Behind a mower's cutter hangs a rubber skirt that stops stones. Rubber held only by bolt heads tears round its holes, so something has to press it evenly against the deck.

- Rubber: 4 mm thick, 556 mm wide, its upper edge 10 mm above the row of bolts.
- Deck flange on the other side: 3 mm steel, its lower edge 10 mm below the bolts.
- Five M6 bolts, 20 mm long, at 0, ±120 and ±240 mm from the middle; the lock nuts are 7 mm high.
- The rubber must stay free to bend below the flange.
- Stones strike it from inside at up to 86 m/s.
- Exposed to wet grass, and within reach of hands during service. Output is 500 a year.

The clamped band is already set: 10 mm above the bolts to the rubber's edge, and 10 mm below them to the flange's. A flat strip 20 mm high and 556 mm long covers exactly that. If the strip is stiff enough, the rubber is then gripped along its whole width and bends freely below a straight edge.

Thickness is the free choice. At 2 mm, the stack under the bolt head is 2 + 4 + 3 = 9 mm, and a 7 mm nut still leaves 4 mm of the 20 mm bolt.

But 2 mm is too thin to press evenly between bolts 120 mm apart. An even 0.1 N/mm² would bow the strip 0.39 mm there, yet it squeezes rubber with a modulus of about 5 N/mm² by only 0.08 mm, so midway the rubber would hardly be gripped. The strip is therefore 5 mm thick, which cuts the bow to 0.025 mm, under a third of the squeeze. The stack is then 5 + 4 + 3 = 12 mm, and a 20 mm bolt would end only 1 mm beyond the nut. The deck's designer is asked for bolts 25 mm long instead, which leaves 6 mm.

It is laser-cut from S235, since DC01 sheet ends at 3 mm, with five 6.6 mm holes and no bends. The corners are rounded to 3 mm for the sake of hands and rubber. Powder coating keeps the wet off.

The model, in FreeCAD:

```python
"""Skirt strip, lying flat: x across its height, y along it, with the origin at the middle bolt."""

import FreeCAD as App
import Part
from FreeCAD import Vector

CLEAR = {4: 4.5, 6: 6.6, 8: 9, 10: 11}  # clearance holes
strip_t = 5  # stiff enough to press the rubber midway between bolts; takes M6 x 25
deck_t = 3
deck_half = 287
strip_w = 20
skirt_bolt_ys = (-240, -120, 0, 120, 240)
deck_inner = deck_half - deck_t
skirt_half, skirt_r = deck_inner - 2 * deck_t, 3

strip = Part.makeBox(strip_w, 2 * skirt_half, strip_t, Vector(-strip_w / 2, -skirt_half, 0))
corners = [e for e in strip.Edges if e.BoundBox.ZLength > strip_t / 2]
strip = strip.makeFillet(skirt_r, corners)

holes = [Part.makeCylinder(CLEAR[6] / 2, strip_t + 2, Vector(0, y, -1)) for y in skirt_bolt_ys]
result = strip.cut(holes)
Part.show(result)
```
